A cargo drone of 28.7 kg stands on two skids, each under two legs. Design one skid. Positions are from its middle.

- Legs: at 65 mm to each side, through split tees that grip an 18 mm round over 40 mm of length. An M3 bolt crosses each tee and the skid, 20° from level.
- End caps: rubber, bore 17.4 mm, 54 mm deep. They alone touch the ground, from 214 mm outward.
- Worst landing, at 1 m/s on hard ground: 1.0 kN upward through each cap.
- The drone must not tip on a slope of 25°, with its centre of gravity up to 450 mm high.
- Grass, mud, wet roads. 600 a year.

Tipping sets the length. On 25° a centre of gravity 450 mm high needs the ground contact at least 210 mm from the middle. A skid 470 mm long ends at 235 and fills the caps, which gives about 27°.

The worst bending is from leg to leg. The skid runs through both tees, and these are split and pass little bending into the legs, so the moment grows up to the leg's axis, 65 mm from the middle, and stays as high between the legs. On level ground the skid's tip lifts as it bends, so the load comes in at 214: 1.0 kN × 149 mm = 149 N m. A tube of 18 × 1.5 mm has a section modulus of 296 mm³, so it sees about 503 MPa. 7075-T6 yields near 480, so the skid as drawn is about 5% overloaded and would bend. Its wall must be 2 mm before it is made: with 363 mm³ it sees about 410 MPa, which 7075-T6 holds and 6061 does not. The margin is still thin, and a drop test should confirm it.

The tube is bought as stock, sawn and cross-drilled. The two 3.2 mm holes at ±65 lie only 20° from the neutral plane, so they cost little strength. They keep the skid from turning or creeping. Anodising protects it from wet ground.

The part in FreeCAD (millimetres):

```python
"""Skid, along z from its middle. The bolt holes run along x, which lies 20° from level on the drone."""

import FreeCAD as App
import Part
from FreeCAD import Vector

LEG_Y = 65
SKID_D = 18
GEAR_WALL = 1.5
SKID_L = 470


def plain_tube(d, wall, length):
    outer = Part.makeCylinder(d / 2, length)
    inner = Part.makeCylinder(d / 2 - wall, length)
    return outer.cut(inner)


skid = plain_tube(SKID_D, GEAR_WALL, SKID_L).translated(Vector(0, 0, -SKID_L / 2))
for z in (LEG_Y, -LEG_Y):
    hole = Part.makeCylinder(1.6, SKID_D + 2, Vector(-(SKID_D + 2) / 2, 0, z), Vector(1, 0, 0))
    skid = skid.cut(hole)

result = skid
Part.show(result)
```
